The hub joins two folding blades to the top of a drone's lift motor. Datum: the motor's top face, on its axis.

- Motor: four M4 threads in a 30 by 22 mm rectangle, long side along the blades. A shaft head 20 mm across and 3 mm high centres the hub. The flat top is 68 mm across and slopes down beyond that.
- Blades: pivots at 45 mm each side, on M6 bolts with nuts 7 mm tall underneath. The blade eye is 36 mm across, and the blades swing 118° each way.
- Above the hub, each pivot's stack of washers, blade and spring is 14.8 mm high. A flat 4 mm plate closes both stacks; it has two 4.5 mm holes, 7 mm either side of the axis, across the blades.

Each blade pulls outward with 3.5 kN at 3,000 rpm. Lift is 230 N in all and torque peaks at 12 N m. Outdoors, with pesticide. Quantity: 16,000 a year.

A blade's pull never stops in flight, so I want sound, dense metal: 6061-T6, drop-forged with 5° draft, then milled from both sides and anodised. At this volume the dies pay against milling from bar.

A foot of about 47 by 35 mm stands on the motor. From it two arms reach past the pivots, 7.5 mm up, so that the 7 mm nuts clear the motor. The arms are 5.5 mm thick and about 37 mm wide. The plate takes about half of each blade's pull. Beside the 6.2 mm pivot hole some 169 mm² remains, so the other half gives 10 MPa. Bending comes on top and is to be tested. The arms' underside meets the foot just where the arms bend. In a sharp corner a crack could start there, and metal forged round a sharp die edge tends to fold, so this corner has a 3 mm radius. At both ends of the foot it fits easily, as the nuts leave some 15 mm free. Along the foot's sides the arms overhang by only 1 mm and cut the radius short, so the dies' parting line dips by half a millimetre there. The post's root has a 1 mm radius from the milling cutter, which stays clear of the motor screws' heads.

Between the blades a 10 by 26 mm post rises 14.8 mm, level with the stacks. The plate screws to it, which ties both ends of each pivot bolt. The post is narrow so that the four motor screws can be reached beside it. The recess below is 20.1 mm across and 3.5 mm deep.

The part in CadQuery (millimetres):

```python
"""Blade hub."""

import math
import cadquery as cq

CLEAR = {3: 3.4, 4: 4.5, 5: 5.5, 6: 6.6}
SHAFT_HEAD_D = 20
SHAFT_HEAD_H = 3
PIVOT_R = 45
ROOT_T = 12
HUB_HALF, HUB_FOOT, HUB_UNDER, HUB_SEAT = 18, 24, 7.5, 13
WEAR_T = 1
PIVOT_SPRING = (20, 10.2, 0.5, 0.8)  # DIN 2093 C 20: outside, bore, strip, fitted height
SPRING_SEAT = HUB_SEAT + 2 * WEAR_T + ROOT_T
HUB_TOP = SPRING_SEAT + PIVOT_SPRING[3]
HUB_SCREW_PITCH = (30, 22)
HUB_POST = (10, 26)
POST_THREAD = 10
PIVOT_HOLE = 6.2
PLATE_SCREWS = [(0, -7), (0, 7)]


def slope(degrees):
    return math.tan(math.radians(degrees))


def outline(width, height, radius, z, by=0):
    """Sketch of a rectangle with round corners, drawn smaller by a wall."""
    sketch = cq.Sketch().rect(width - 2 * by, height - 2 * by).vertices().fillet(radius - by).reset()
    return sketch.moved(cq.Location(cq.Vector(0, 0, z)))


def block(width, height, z0, z1, radius, draft, by=0):
    """A block from z0 to z1 that narrows on the way."""
    start = outline(width, height, radius, z0, by)
    end = outline(width, height, radius, z1, by + abs(z1 - z0) * slope(draft))
    return cq.Workplane("XY").placeSketch(start, end).loft(ruled=True)


FOOT_R, POST_R = 3, 1  # inside corners, where a crack could start

PIVOTS = [(PIVOT_R, 0), (-PIVOT_R, 0)]

arms = block(
    2 * PIVOT_R + 2 * HUB_HALF, 2 * HUB_HALF + 2, 0, HUB_SEAT, HUB_HALF - 1, 5, by=-HUB_UNDER * slope(5)
)
foot = block(2 * HUB_FOOT, 2 * HUB_HALF, HUB_UNDER, 0, 6, 5)
post = (
    cq.Workplane("XY", origin=(0, 0, HUB_SEAT))
    .rect(*HUB_POST)
    .extrude(HUB_TOP - HUB_SEAT)
    .edges("|Z")
    .fillet(4)
)

part = (
    cq.Workplane("XY", origin=(0, 0, HUB_UNDER))
    .rect(200, 60)  # leaves room for the foot's radius, and is then trimmed to the arms
    .extrude(HUB_SEAT - HUB_UNDER)
    .union(foot)
    .edges(
        cq.selectors.BoxSelector(
            (-HUB_FOOT - 1, -HUB_HALF - 1, HUB_UNDER - 0.1),
            (HUB_FOOT + 1, HUB_HALF + 1, HUB_UNDER + 0.1),
        )
    )
    .fillet(FOOT_R)
    .intersect(arms)
    .union(post)
    .edges(
        cq.selectors.BoxSelector(
            (-HUB_POST[0] / 2 - 1, -HUB_POST[1] / 2 - 1, HUB_SEAT - 0.1),
            (HUB_POST[0] / 2 + 1, HUB_POST[1] / 2 + 1, HUB_SEAT + 0.1),
        )
    )
    .fillet(POST_R)
)

part = (
    part.faces("<Z")
    .workplane(origin=(0, 0, 0))
    .hole(SHAFT_HEAD_D + 0.1, SHAFT_HEAD_H + 0.5)
    .faces("<Z")
    .workplane(origin=(0, 0, 0))
    .rarray(*HUB_SCREW_PITCH, 2, 2)
    .hole(CLEAR[4])
    .faces("<Z")
    .workplane(origin=(0, 0, 0))
    .pushPoints(PIVOTS)
    .hole(PIVOT_HOLE)
    .faces(">Z")
    .workplane(origin=(0, 0, HUB_TOP))
    .pushPoints(PLATE_SCREWS)
    .hole(4, POST_THREAD)
)

result = part
```
